- Needed: the ring that leads air smoothly into one end of a blower wheel. It carries no motor.
- Datum: wheel axis; z from the wheel's middle outward, y up.
- The wheel ends at z 72. Its blades begin at radius 66 mm there and its outer ring reaches 75.2 mm.
- Two housing halves trap the ring in a groove centred on z 83.4 and 3.9 mm wide, drafted 0.6° up and down from y 19. The groove reaches 78.5 mm from the axis at top and bottom. Its side flats stand at x ±75.3 mm at y 19 and lean in 3° downward as far as y -19; an arc of 77.4 mm radius joins them over the top and one of 74.9 mm under the bottom. Key pockets at top and bottom are 14.5 mm wide at their tips, y 86 and -85.8.
- The housing opening has the groove's outline, drawn in by 4.5 mm: it reaches 74 mm from the axis at top and bottom, with side flats at x ±70.8 mm at y 19.
- It must not rattle, and its throat must stay round when handled loose.
- Air load at most 8 N; -25 to 50 °C.
- Keep within z 110.
- 50,000 a year.

With only 8 N of air load, shape matters more than strength, so this is a thin moulding in glass-filled PP. A bell mouth of 11 mm radius turns the air into a 65 mm radius throat. It stops at z 76, 4 mm from the wheel.

At y 19 the rim is 3.8 mm thick and its groove 3.9 mm wide; both thin alike with the draft, up and down. The rim drops in with two keys. Six small ribs measure from 3.8 mm across near y 26 to 2.0 mm near the bottom, everywhere 0.08 mm more than the groove, so they crush by 0.08 mm and stop any rattle.

Three arms join a central hub and tie the ring across, which keeps the throat round. Each arm is a pair of webs about 2 mm thick, and the hub is hollow with 1.8 mm walls, so these hardly sink. The saddles are heavier: each keeps 4.2 mm of solid plastic over its core, about twice a web, so its crown may sink. That mars only its looks. Everything stands along the axis with draft, and the mould opens and shuts without slides. Round-topped saddles, a small eye and a pointer finish the hub.

CAD program (FreeCAD, mm):

```python
"""Inlet bracket."""

import FreeCAD as App
import Part
from FreeCAD import Vector
from math import atan2, cos, degrees, radians, sin, tan

X, Y, Z = Vector(1, 0, 0), Vector(0, 1, 0), Vector(0, 0, 1)
FAR = 200
DRAFT = 0.6
LEAN = tan(radians(DRAFT))
SEAM_Z = 19
INLET_R = 74
INLET_FLAT = 70.8
BOSS_Y = 87.5
SHUT_OFF = tan(radians(3))  # the lean of edges at which steel shuts on steel
KEY_Z, KEY_W = 81.5, 10
RIM_Y, RIM_T, RIM_W, RIM_PLAY, RIM_CRUSH = 83.4, 3.8, 4.3, 0.2, 0.08
THROAT_R, THROAT_Z = 65, 76
HUB_BACK, HUB_TOP, HUB_TIP, ARM_HALF, WEB = 76, 96.5, 27, 4.6, 1.8
HUB_WALL = [(HUB_BACK, 17, 6), (90, 15, 4.9), (HUB_TOP, 14.8, 4.7)]  # z, reach of the hollow sides, half the width of a corner
SADDLE_END, SADDLE_BACK, EYE_R = 32.5, 88, 7.6
SADDLE, FENCE, CROWN_R = [(5.9, HUB_BACK), (4.8, 96), (0, 101)], [(5.6, HUB_BACK), (5.4, 96.6), (0, 102.5)], 3.4  # half outlines, rounded at the crown
ARMS = {54: 13, 174: 27, 294: 13}  # where each arm leaves the hub, and how far it sweeps
WEB_BACK = [(0, HUB_BACK), (28.5, HUB_BACK), (37, 83), (50, 87), (58, 84), (THROAT_R + 0.5, THROAT_Z + 0.2), (INLET_R - 5, RIM_Y), (INLET_R + 1, RIM_Y)]
MOUNT_ANGLES = (100, 220, 340)
PILOT = 3


def polar(r, angle):
    return r * cos(radians(angle)), r * sin(radians(angle))


def both_sides(half):
    return half + [(-u, v) for u, v in half[::-1]]


def spun(shape, angle):
    """A copy turned about z."""
    return shape.rotated(Vector(0, 0, 0), Z, angle)


def polygon_face(points):
    return Part.Face(Part.makePolygon([*points, points[0]]))


def turned(*points):
    """A body of revolution about z."""
    return polygon_face([Vector(r, 0, z) for r, z in points]).revolve(Vector(0, 0, 0), Z, 360)


def prism(u, v, points):
    """A polygon drawn along the axes u and v, extruded both ways."""
    way = u.cross(v) * FAR
    return polygon_face([u * a + v * b - way for a, b in points]).extrude(way * 2)


def wedge(u, v, middle, thick, z, reach):
    """A plate that is thickest at height z and drafted up and down from there."""
    thin = thick / 2 - reach * LEAN
    return prism(u, v, [(middle + w, h) for w, h in both_sides([(thin, z - reach), (thick / 2, z), (thin, z + reach)])])


def inlet_prism(grow):
    """Round, with two flats below the seam so that the lower shell draws."""
    x, top = INLET_FLAT + grow, INLET_R + grow
    low = x - 2 * SEAM_Z * SHUT_OFF
    a, b = Vector(x, SEAM_Z, 0), Vector(-x, SEAM_Z, 0)
    c, d = Vector(-low, -SEAM_Z, 0), Vector(low, -SEAM_Z, 0)
    outline = Part.Wire([
        Part.Arc(a, Vector(0, top, 0), b).toShape(),
        Part.makeLine(b, c),
        Part.Arc(c, Vector(0, -top, 0), d).toShape(),
        Part.makeLine(d, a),
    ])
    return Part.Face(outline).extrude(Z * FAR)


def key_prism(grow):
    tip, top = KEY_W / 2 + grow / 2, KEY_Z + grow
    body = prism(X, Y, both_sides([(tip + 9, top - 12), (tip, top)]))
    corners = [e for e in body.Edges if e.CenterOfMass.y > top - 1 and abs(e.CenterOfMass.x) > 1]
    return body.makeFillet(3, corners)


def rim():
    """A bracket's keyed rim"""
    key = key_prism(RIM_W)
    body = inlet_prism(RIM_W).multiFuse([key, spun(key, 180)])
    return body.common(wedge(Z, Y, RIM_Y, RIM_T, SEAM_Z, 110))


def hub_body(rows, inset=0):
    """Three corners and hollow sides, through rows like those of HUB_WALL."""
    wires = []
    for z, waist, half in rows:
        tip = HUB_TIP - inset - abs(z - rows[0][0]) * LEAN

        def corner(side, angle):
            return App.Rotation(Z, angle).multVec(Vector(tip, side * (half - inset), z))

        edges = []
        for a in ARMS:
            edges.append(Part.makeLine(corner(-1, a), corner(1, a)))
            middle = Vector(*polar(waist - inset, a + 60), z)
            edges.append(Part.Arc(corner(1, a), middle, corner(-1, a + 120)).toShape())
        wires.append(Part.Wire(edges))
    return Part.makeLoft(wires, True, True)


def saddle_room(half):
    """The slot between an arm's webs behind its saddle"""
    side = [(HUB_TIP + 0.6, HUB_BACK - 1), (SADDLE_END + 1.5, HUB_BACK - 1), (SADDLE_END + 0.3, SADDLE_BACK), (HUB_TIP + 0.8, SADDLE_BACK)]
    return prism(X, Z, side).common(wedge(Y, Z, 0, 2 * half, HUB_BACK - 1, 20))


def arch(half, start, end):
    """A round-topped bridge across an arm, from start to end along it."""
    body = prism(Y, Z, half + [(-u, z) for u, z in half[-2::-1]])
    crown = [e for e in body.Edges if e.CenterOfMass.z > half[-1][1] - 0.01]
    body = body.makeFillet(CROWN_R, crown)
    return body.common(wedge(X, Z, (start + end) / 2, end - start, HUB_BACK, 40))


def web(side, swept):
    """One of an arm's two webs, leaving the hub along x."""
    start = Vector(HUB_TIP - 1, side * (ARM_HALF - WEB / 2 - 0.2), 0)
    end = Vector(*polar(INLET_R + 1, swept + 2 + 6.3 * side), 0)
    along = Vector(*polar(1, 4 * side - 4), 0)
    across = Vector(*polar(1, 4 * side + 86), 0)
    # the arc that leaves start along the tangent and reaches end
    chord = end - start
    centre = start + across * (chord.dot(chord) / (2 * chord.dot(across)))
    angle = 2 * degrees(atan2(chord.dot(across), chord.dot(along)))
    foot = (WEB + 0.4) / 2
    section = both_sides([(foot, THROAT_Z), (foot - (HUB_TOP - THROAT_Z) * LEAN, HUB_TOP)])
    return polygon_face([start + across * u + Z * z for u, z in section]).revolve(centre, Z, angle)


def mouth_arc(r, radius, size):
    """Start, middle and end of an arc that rises from the throat and turns outward."""
    x, z = polar(radius, -2)
    points = [polar(radius, a) for a in (178, 178 - size / 2, 178 - size)]
    return [Vector(r + x + u, 0, THROAT_Z + z + v) for u, v in points]


def inlet_ring(webs):
    """Bell mouth and rim round a bracket's webs."""
    # six crush ribs, 60 degrees apart, wedge the rim in its groove
    band = inlet_prism(RIM_W - 0.3).cut(inlet_prism(0.3))
    band = band.common(wedge(Z, Y, RIM_Y, RIM_T + RIM_PLAY / 2 + RIM_CRUSH, SEAM_Z, 110))
    bar = Part.makeBox(12, 1.5, FAR, Vector(INLET_R - 6, -0.75, 0))
    ribs = [band.common(spun(bar, a + turn)) for a in MOUNT_ANGLES for turn in (0, 60)]

    # bell mouth
    mouth = mouth_arc(THROAT_R, 11, 85)
    back = mouth_arc(THROAT_R + 2, 9, 48)
    corner = Vector(mouth[2].x, 0, back[2].z)
    section = Part.Wire([
        Part.Arc(*mouth).toShape(),
        Part.makeLine(mouth[2], corner),
        Part.makeLine(corner, back[2]),
        Part.Arc(*back[::-1]).toShape(),
        Part.makeLine(back[0], mouth[0]),
    ])
    bell = Part.Face(section).revolve(Vector(0, 0, 0), Z, 360)

    ring = webs.fuse(bell).common(inlet_prism(-RIM_PLAY))
    keyed = rim().cut(turned((0, THROAT_Z), (THROAT_R - 3, THROAT_Z), (INLET_R - 1, BOSS_Y), (0, BOSS_Y)))
    return ring.multiFuse([keyed, *ribs]).removeSplitter()


def make_inlet_bracket():
    plate, (_, waist, half) = HUB_TOP - 1.2, HUB_WALL[-1]
    room = turned((0, HUB_BACK - 1), (INLET_R + 1, HUB_BACK - 1), (INLET_R + 1, BOSS_Y - 1), (INLET_R - 4, 91), (61, 93), (60, 95), (35, HUB_TOP - 0.7), (0, HUB_TOP - 0.7))
    saddle = arch(SADDLE, HUB_TIP - 1.2, SADDLE_END)
    fence = arch(FENCE, HUB_TIP - 1.6, HUB_TIP + 0.2)
    parts = []
    for a, swept in ARMS.items():
        parts += [spun(web(side, swept), a).common(room) for side in (-1, 1)]
        parts += [spun(saddle, a), spun(fence, a)]  # a fence before each saddle
    arms = parts[0].multiFuse(parts[1:]).removeSplitter()
    arms = arms.common(turned(*WEB_BACK, (FAR, FAR), (0, FAR)))

    bracket = inlet_ring(arms).fuse(hub_body(HUB_WALL)).removeSplitter()
    # the hub's hollow back, and the recess in its front
    bracket = bracket.cut(hub_body([*HUB_WALL[:-1], (plate - 2.2, waist, half)], WEB))
    bracket = bracket.cut(hub_body([(HUB_TOP, waist, half), (plate, waist - 0.1, half - 0.1)], 1.5))
    slot = saddle_room(2.9)
    pilot = Part.makeCone(PILOT / 2 + 0.05, PILOT / 2 - 0.05, plate - SADDLE_BACK, Vector((HUB_TIP + SADDLE_END) / 2, 0, SADDLE_BACK))
    for a in ARMS:  # cores the saddles
        bracket = bracket.cut(spun(slot, a)).cut(spun(pilot, a))

    # paired ribs round the eye, and a pointer
    marks = [spun(Part.makeBox(8, 1, 0.7, Vector(10.6 - 4, y - 0.5, plate)), a + 60) for a in ARMS for y in (-3, 3)]
    pointer = min(ARMS) + 120
    marks.append(spun(Part.makeBox(14, 1, 0.7, Vector(19 - 7, -0.5, plate)), pointer))
    marks.append(turned((EYE_R - 2, plate), (EYE_R, plate), (EYE_R - 0.2, HUB_TOP + 0.5), (EYE_R - 1.8, HUB_TOP + 0.5)))
    foot = Vector(*polar(11, pointer), plate)
    marks.append(Part.makeCone(2.2, 2, 1.2, foot))
    marks.append(Part.makeCone(0.9, 0.7, 2.5, foot))
    return bracket.multiFuse(marks).removeSplitter()


result = make_inlet_bracket()
Part.show(result)
```
